Please design the body that joins 2 inch hygienic clamp tubing to a female 2 inch NPT port; 3,000 a year.

Measure from the sealing face. Clamp ware needs a 64 mm flange, 2.85 mm rim, 20° back cone true in to 56.5 mm diameter, and 11 mm of clamp room. The gasket bead sits on a 56.5 mm circle: groove 1.6 deep, flanks 46° included, root R1.2, mouth at least 2.95. Our grooving tool has a 1.2 mm nose radius. Bore 47.5 mm throughout.

Far end: 2-11.5 NPT, 60°, taper 1 in 16, pitch diameter 57.63 at the nose, 26.88 long with run-out, on 60.33 pipe diameter. It enters the port 15.5 mm; keep 15 mm free between port and wrench grip.

Loads: 47.6 bar at 21 °C, giving 12 kN on the flange, and 150 N m from a 63.5 mm wrench. Bleach, acid, caustic, 121 °C steam. Under 75 mm and 0.65 kg.

Bleach and steam on bare metal point to stainless steel 316. I turn it in one piece from 70 × 45 mm hollow bar, so the bore has no seam.

The 12 kN rolls the flange and bends the neck. A 53 mm neck gives a 2.75 mm wall, and its R2 fillet still leaves the cone true in to 55.6 mm. The groove's mouth is 3.1 mm, because at 2.95 mm the two R1.2 corners fill the floor and the tool can't finish each flank separately.

The wrench collar runs from 13 to 29 mm, clear of the clamp. It is round, 69.5 mm, with four milled flats at 63.5 mm. A hexagon that size needs 73.3 mm over its corners, more than the bar. The round faces also let soft jaws hold the part while the clamp end is cut last.

Overall length is 67.5 mm, which leaves 23 mm between collar and port. A 45° lead chamfer starts just below the thread's root. Mass is 0.59 kg.

The part in CadQuery (millimetres):

```python
"""Body. Along z, with the sealing face at z = 0."""

from math import atan, ceil, cos, degrees, radians, tan
import cadquery as cq

LENGTH = 67.5
BORE_D = 47.5  # as 2 in sanitary tube
EDGE = 0.2  # break on the bore's mouths
FLANGE_D = 64
RIM = 2.85
RIM_R = 0.3
BACK_ANGLE = 20
GASKET_D = 56.5  # circle of the groove for the gasket's bead
GROOVE_DEPTH = 1.6
GROOVE_R = 1.2  # at its root
GROOVE_ANGLE = 46  # between its flanks, which centre the bead
LIP_R = 0.5
GROOVE_WIDTH = 3.1  # 0.15 over the standard's, as room for the turning tool
GROOVE_FLOOR = GROOVE_WIDTH - 2 * GROOVE_DEPTH * tan(radians(GROOVE_ANGLE / 2))
NECK_D = 53
NECK_R = 2  # leaves the clamp a true cone to inside the gasket's circle
NECK_FROM = RIM + (FLANGE_D - NECK_D) / 2 * tan(radians(BACK_ANGLE))
COLLAR_D = 69.5
COLLAR_FROM = 13
COLLAR_TO = 29
COLLAR_R = 0.75  # all round both ends, flats included
FLATS = 63.5
FLAT_BLEND_R = 4
SHANK_R = 0.8
PIPE_D = 60.33
PITCH = 2.209
TAPER = 1 / 16  # on the diameter
PITCH_D = 57.63  # at the nose
THREAD_ANGLE = 60
THREAD_FLAT = 0.12  # of crest and root; the standard allows 0.08 to 0.15
THREAD_LENGTH = 26.88  # with the run-out
RUN_OUT = 0.7 * PITCH
NOSE_D = 55.8  # the lead chamfer starts under the thread's root
FLANK = tan(radians(THREAD_ANGLE / 2))
THREAD_DEPTH = (PITCH / 2 - THREAD_FLAT) / FLANK
THREAD_END = LENGTH - THREAD_LENGTH
TAPER_FROM = LENGTH - (PIPE_D - PITCH_D - THREAD_DEPTH) / TAPER
CHAMFER = (PITCH_D + THREAD_DEPTH - NOSE_D) / (2 - TAPER)  # 45 degrees, up to the crests


def root_d(z):
    """Diameter of the thread's root at z."""
    return PITCH_D - THREAD_DEPTH + (LENGTH - z) * TAPER


def thread_path():
    """The thread's root: from the shank through the run-out, then turn by turn down the taper."""
    turns = [THREAD_END + RUN_OUT + i * PITCH for i in range(ceil((THREAD_LENGTH - RUN_OUT) / PITCH) + 1)]
    stations = [(THREAD_END, PIPE_D)] + [(z, root_d(z)) for z in turns]
    edges = []
    for (z0, d0), (z1, d1) in zip(stations, stations[1:]):
        cone = atan((d1 - d0) / 2 / (z1 - z0))
        # pitch and height are measured along the cone's slant
        turn = cq.Wire.makeHelix(
            PITCH / cos(cone), (z1 - z0) / cos(cone), d0 / 2, center=cq.Vector(0, 0, z0), angle=degrees(cone)
        )
        turn = turn.rotate(cq.Vector(0, 0, 0), cq.Vector(0, 0, 1), (z0 - THREAD_END) / PITCH * 360)
        edges.extend(turn.Edges())
    return cq.Wire.assembleEdges(edges)


corners = [  # radius, z, fillet
    (BORE_D / 2, 0, 0),
    ((GASKET_D - GROOVE_WIDTH) / 2, 0, LIP_R),
    ((GASKET_D - GROOVE_FLOOR) / 2, GROOVE_DEPTH, GROOVE_R),
    ((GASKET_D + GROOVE_FLOOR) / 2, GROOVE_DEPTH, GROOVE_R),
    ((GASKET_D + GROOVE_WIDTH) / 2, 0, LIP_R),
    (FLANGE_D / 2, 0, RIM_R),
    (FLANGE_D / 2, RIM, RIM_R),
    (NECK_D / 2, NECK_FROM, NECK_R),
    (NECK_D / 2, COLLAR_FROM, NECK_R),
    (COLLAR_D / 2, COLLAR_FROM, 0),
    (COLLAR_D / 2, COLLAR_TO, 0),
    (PIPE_D / 2, COLLAR_TO, SHANK_R),
    (PIPE_D / 2, TAPER_FROM, 0),
    (NOSE_D / 2 + CHAMFER, LENGTH - CHAMFER, 0),
    (NOSE_D / 2, LENGTH, 0),
    (BORE_D / 2, LENGTH, 0),
]

# Turned outline, with the gasket groove
outline = cq.Sketch().polygon([(r, z) for r, z, _ in corners + corners[:1]])
for r, z, radius in corners:
    if radius:
        outline = outline.reset().vertices(cq.selectors.NearestToPointSelector((r, z, 0))).fillet(radius)
outline = outline.reset().vertices("<X").chamfer(EDGE).reset()
body = cq.Workplane("XZ").placeSketch(outline).revolve(360, (0, 0, 0), (0, 1, 0))

# Wrench flats, blended into the collar
collar = (
    cq.Sketch()
    .circle(COLLAR_D / 2)
    .rect(FLATS, FLATS, mode="i")
    .vertices()
    .fillet(FLAT_BLEND_R)
    .reset()
)
collar_plane = cq.Workplane("XY", origin=(0, 0, COLLAR_FROM))
collar_solid = collar_plane.placeSketch(collar).extrude(COLLAR_TO - COLLAR_FROM)
waste = collar_plane.circle(COLLAR_D).extrude(COLLAR_TO - COLLAR_FROM).cut(collar_solid)
body = body.cut(waste)
shoulders = body.faces("|Z").filter(lambda f: COLLAR_FROM - 1 < f.Center().z < COLLAR_TO + 1)
body = body.newObject([edge for face in shoulders.vals() for edge in face.outerWire().Edges()]).fillet(COLLAR_R)

# Taper thread
root, height = THREAD_FLAT / 2, THREAD_DEPTH + 0.1
mouth = root + height * FLANK
thread = (
    cq.Workplane("XZ", origin=(PIPE_D / 2, 0, THREAD_END))
    .polyline([(0, -root), (height, -mouth), (height, mouth), (0, root)])
    .close()
    .sweep(cq.Workplane(obj=thread_path()), isFrenet=True, transition="transformed")
)
result = body.cut(thread)
```
